- Drives the hollow input of a 50 to 1 strain wave reducer from a motor beside it, at the motor's own speed, up to 4,800 rpm.
- Belt: 5GT, 15 wide, 68 teeth, to a flanged 40-tooth pulley 70 mm away. It carries 225 N at the peak.
- Datum: the end face of the reducer's input, z pointing away from the reducer. The belt's middle runs at z = 4.
- Input end: Ø53.98, bore 36, six M4 threads 4.5 deep on a Ø45 circle.
- The reducer's case begins at z = −7 and a fixed plate at z = 23. Four posts leave a radius of 44 free.
- A cable sleeve of Ø27.8 runs through the middle and doesn't turn with the input.
- The arm behind the reducer has about 4.5 kg m², and must start and stop fast.
- 1,500 a year, dry indoor air.

Equal speed means 40 teeth here too. That gives 62.5 mm over the tips and leaves 2.3 mm between the grooves and a 54 mm pilot. With 37 teeth the grooves would break into it.

Inertia on this shaft counts 50² times at the arm. In aluminium the pulley adds about 0.1 kg m² there; in steel it would be 0.3. It is turned from toothed bar and drilled.

The face is 16 wide for the 15 mm belt. The pilot is 4 deep and sits over the input end, which puts the belt at its height and leaves 3 mm to the case. Behind it a 12 mm web takes six M4 screws, and its 36 mm bore continues that of the input, 4 mm clear of the sleeve all round. It needs no flanges, because the motor's pulley guides the belt.

The part in build123d (millimetres):

```python
"""J1 pulley. The mouth of its pilot lies on z = 0 here, which is z = -4 from the brief's datum; z points the same way."""

import math
from types import SimpleNamespace as Sizes
from build123d import *

CLEAR = {3: 3.4, 4: 4.5, 5: 5.5, 6: 6.6, 8: 9.0}  # ISO 273 medium
LEAD_IN = 0.5


def ring(diameter, count, start=0):
    """Points evenly spaced on a circle."""
    return [polar(diameter / 2, start + 360 * k / count) for k in range(count)]


def polar(radius, angle):
    return radius * math.cos(math.radians(angle)), radius * math.sin(math.radians(angle))


def tan(angle):
    return math.tan(math.radians(angle))


GT5 = Sizes(pitch=5, land=0.572, back=1.31, deep=1.97, bottom_r=1.44, tip_r=0.48)
GROOVE_FLARE = 9


def pitch_radius(form, teeth):
    return teeth * form.pitch / (2 * math.pi)


def belt_drive(form, width, teeth, driven, driver):
    """A belt of so many teeth round two pulleys, with the distance between their axes."""
    r1, r2, span = pitch_radius(form, driven), pitch_radius(form, driver), teeth * form.pitch / 2
    for _ in range(30):
        lean = math.asin((r1 - r2) / span)
        span = (teeth * form.pitch - r1 * (math.pi + 2 * lean) - r2 * (math.pi - 2 * lean)) / (2 * math.cos(lean))
    return Sizes(form=form, width=width, teeth=teeth, driven=driven, driver=driver, r1=r1, r2=r2, span=span, lean=lean)


J1_BELT = belt_drive(GT5, 15, 68, 40, 40)  # 225 N at the peak of J1, of the 420 N that it bears
J1_GEAR = Sizes(flange=147, thick=11, circle=132, body=115, depth=32.5, top=24, output=97, face=25, thread=7.5, seal=49, shaft=44, bore=36, end=54, drop=39.5, end_circle=45, end_screw=4, end_thread=4.5)
INPUT_PULLEY_W, INPUT_SPIGOT_H = 16, 4
UP = (Align.CENTER, Align.CENTER, Align.MIN)
CENTRE = [(0, 0)]


def rod(d, low, high, at=CENTRE, mode=Mode.ADD):
    with Locations(*[(x, y, min(low, high)) for x, y in at]):
        Cylinder(d / 2, abs(high - low), align=UP, mode=mode)


def hole(d, low, high, at=CENTRE):
    rod(d, low, high, at, Mode.SUBTRACT)


def cone(d_low, d_high, low, high, at=CENTRE, mode=Mode.ADD):
    with Locations(*[(x, y, low) for x, y in at]):
        Cone(d_low / 2, d_high / 2, high - low, align=UP, mode=mode)


def lead_in(d, mouth, way, at=CENTRE):
    """The chamfer at the mouth of a bore that runs up (way 1) or down (way -1)."""
    ends = (d + 2 * LEAD_IN, d)[::way]
    cone(*ends, min(mouth, mouth + way * LEAD_IN), max(mouth, mouth + way * LEAD_IN), at, Mode.SUBTRACT)


def mirrored(points):
    """Half an outline, closed by its twin across the centre line."""
    return [(x, -y) for x, y in points] + points[::-1]


def tip_diameter(form, teeth):
    return 2 * (pitch_radius(form, teeth) - form.land)


def toothed(form, teeth):
    """The section of a pulley, with a groove on +x: round bottom, flaring flanks, rounded tips."""
    tip = tip_diameter(form, teeth) / 2
    x, y = polar(form.bottom_r, 90 + GROOVE_FLARE)
    with BuildSketch() as groove:
        Circle(form.bottom_r)
        Polygon(*mirrored([(x, y), (x + form.deep, y + form.deep * tan(GROOVE_FLARE))]), align=None)
    with BuildSketch() as wheel:
        Circle(tip)
        with PolarLocations(tip - form.deep + form.bottom_r, teeth):
            add(groove.sketch, mode=Mode.SUBTRACT)
        fillet(wheel.vertices().filter_by(lambda v: math.hypot(v.X, v.Y) > tip - 0.001), form.tip_r)
    return wheel.sketch


belt = J1_BELT
width = INPUT_PULLEY_W
pilot = J1_GEAR.end
screws = ring(J1_GEAR.end_circle, 6)
size = J1_GEAR.end_screw
bore = J1_GEAR.bore

with BuildPart() as pulley:
    extrude(toothed(belt.form, belt.driven), amount=width)
    hole(pilot, 0, INPUT_SPIGOT_H)
    hole(bore or pilot, 0, width)
    lead_in(pilot, 0, 1)
    hole(CLEAR[size], 0, width, screws)

result = pulley.part
```
